- Closes the battery bay under a toy excavator and carries its 80 g pack. 60,000 a year.
- Datum: a point on the middle line of the toy's flat underside, x forward, z up. The floor is 8 mm below.
- Bay opening: x -21.5 to 31, y ±35.
- Two slots through the 1.8 mm underside: x -26.7 to -23.5, each 7.4 wide, centred at y ±29.
- Brass M2.5 insert at (35.4, 0), sunk 0.5 mm and 4 long. A recess of 4.9 mm round its mouth takes a 4.5 × 0.5 washer that keeps the screw in the door.
- Screw M2.5 × 6, head 5 mm across.
- The socket for the battery's plug lies at x -2 to 16, y 25.5 to 33.5, its underside 2 mm up; it must not drop.
- Opens only with a tool. Children drop the toy.

One screw is enough if the far edge hooks in, so this is an ABS injection moulding with two hooks and a screw tongue. The hooks are 7 mm wide in the 7.4 mm slots. Their toes reach 1.3 mm over the slot's edge, with 0.1 mm of air above the 1.8 mm wall, so the door goes in aslant and swings shut.

The plate is 1.6 mm thick and overlaps the bay's sides by 1.5 mm. At the screw the head is sunk 0.4 mm, which leaves a seat of 1.2 mm. The 6 mm screw then reaches 4.8 mm up, through the washer and the whole insert.

Inside, two ribs 2 mm high come up to the socket's underside and keep it in place. The outer one stands at y 32 to 33.4. Close to the bay's side wall, from y 33.2, it would catch only 0.3 mm of the socket: the hooks have 0.2 mm of play to each side, so a socket that shifts inward by little more than 0.1 mm could slip off it, tip over the inner rib and drop up to 2 mm at its outer edge. From y 32 the socket reaches 1.5 mm over the rib, and with the same play it would have to shift 1.3 mm to slip off; a rib in the bay, beside the socket, stops it after 0.4 mm. Four low ribs outside give the fingers a hold. In the mould, the cavity reaches up under the toes, so the hooks need no slide.

The model, in CadQuery:

```python
"""Battery door."""

import cadquery as cq

WALL, THIN, RIB = 1.8, 1.6, 1.4
DOOR_SCREW_D = 2.5
DOOR_SEAT = 1.2
HOOK_W, HOOK_T, HOOK_TOE, HOOK_H = 7, 1.3, 1.4, 3
BAY_X = (-21.5, 31)
BAY_Y = 35
DOOR_SCREW = (35.4, 0)
DOOR_HOOKS = [(-26.6, y) for y in (-29, 29)]


def door_hook(at):
    """A hook on the door's edge, with its toe pointing outward, toward -x."""
    under = WALL + 0.1
    return (
        cq.Workplane("XZ", origin=(at[0], at[1], 0))
        .polyline([
            (HOOK_T, 0),
            (0, 0),
            (0, under),
            (0.3 - HOOK_TOE, under),
            (-HOOK_TOE, under + 0.3),
            (-HOOK_TOE, HOOK_H),
            (HOOK_T, HOOK_H),
        ])
        .close()
        .extrude(HOOK_W / 2, both=True)
    )


edge, end = BAY_X[1] + 1.2, DOOR_SCREW[0] + 4.5
middle = sum(BAY_X) / 2

door = (
    cq.Workplane("XY", origin=(DOOR_HOOKS[0][0], 0, -THIN))
    .box(edge - DOOR_HOOKS[0][0], 2 * (BAY_Y + 1.5), THIN, centered=(False, True, False))
    .edges("|Z")
    .fillet(2)
)
tongue = (
    cq.Workplane("XY", origin=(0, 0, -THIN))
    .polyline([(edge - 1, -22), (end, -5), (end, 5), (edge - 1, 22)])
    .close()
    .extrude(THIN)
    .edges("|Z and >X")
    .fillet(3)
)
door = door.union(tongue)

# under the outer edge of the plug's socket
door = door.union(
    cq.Workplane("XY", origin=(middle, BAY_Y - 3, 0))
    .box(BAY_X[1] - BAY_X[0] - 8, 1.4, 2, centered=(True, False, False))
)
door = door.union(
    cq.Workplane("XY").center(middle, BAY_Y - 7).rect(24, RIB).extrude(2)
)
door = door.union(
    cq.Workplane("XY", origin=(0, 0, -THIN))
    .pushPoints([(middle, y) for y in (-20, -16, 16, 20)])
    .rect(30, 1.2)
    .extrude(-0.5)
)

# A door's hooks, and the seat of its screw.
for at in DOOR_HOOKS:
    door = door.union(door_hook(at))

screw = cq.Workplane("XY", origin=(DOOR_SCREW[0], DOOR_SCREW[1], -THIN))
door = door.cut(screw.circle((DOOR_SCREW_D + 0.3) / 2).extrude(THIN))
door = door.cut(screw.circle((2 * DOOR_SCREW_D + 0.3) / 2).extrude(THIN - DOOR_SEAT))

result = door
```
